A belt idler sits on an axle that slides in a slotted steel plate. An M6 screw, parallel to the slot, draws the axle outward to tighten the belt. The screw's abutment at the plate's outer end is missing, and that is your part.

Distances are from the plate's face. The screw's axis is 7 mm above it. The idler wheel begins at 14.5 mm and can overlap the end of the plate when the axle is far out. The plate is at least 70 mm wide there. The screw pulls with 2.6 kN when both belt strands are tightened to 1.3 kN. A nut on the wheel's side locks it. The plate is weldable steel and is painted afterwards. Two per machine, 240 a year.

A small block welded across the plate's end is enough. I cut it by laser from 12 mm S235 plate, drill it and paint it with its weldment.

It stands 14 mm high, so the wheel can run over it with half a millimetre to spare. It is 30 mm wide, for the weld: a 3 mm seam of that length along the outer edge, and one across each 12 mm end. The inner edge stays unwelded: a seam there would stand 4 mm up the face on which the lock nut seats, and the nut reaches down to 2 mm. The outer face is flush with the plate's end and leaves no corner for a fillet, so the plate's edge must first be ground to a 4 mm bevel under the lug; the seam fills it flush.

The screw pulls 7 mm above the plate and tips the lug with 2.6 kN x 7 mm = 18 N m. The lug heels on its inner edge, 10 mm from the middle of the outer seam. That puts 1.8 kN on this seam's 90 mm², or 20 MPa, even without help from the ends, and the direct shear on all 162 mm² adds 16.

The hole is a plain 6.6 mm, because the screw must turn freely here and find its thread in the axle. At 7 mm from the plate, a 10 mm head and the lock nut both clear the surface.

The model, in CadQuery:

```python
"""Tension lug. z runs outward along the screw's axis, from the lug's inner face; the plate's face is y = 7."""

import cadquery as cq

CLEAR = {3: 3.4, 4: 4.5, 5: 5.5, 6: 6.6, 8: 9, 10: 11, 14: 15.5, 16: 17, 20: 21}
IDLER_AXLE_COLLAR_L = 14  # of the chain and belt idlers
TENSION_LUG = (30, IDLER_AXLE_COLLAR_L, 12)

lug = (
    cq.Workplane("XY")
    .box(*TENSION_LUG, centered=(True, True, False))
    .faces(">Z")
    .workplane()
    .hole(CLEAR[6])
)

result = lug
```
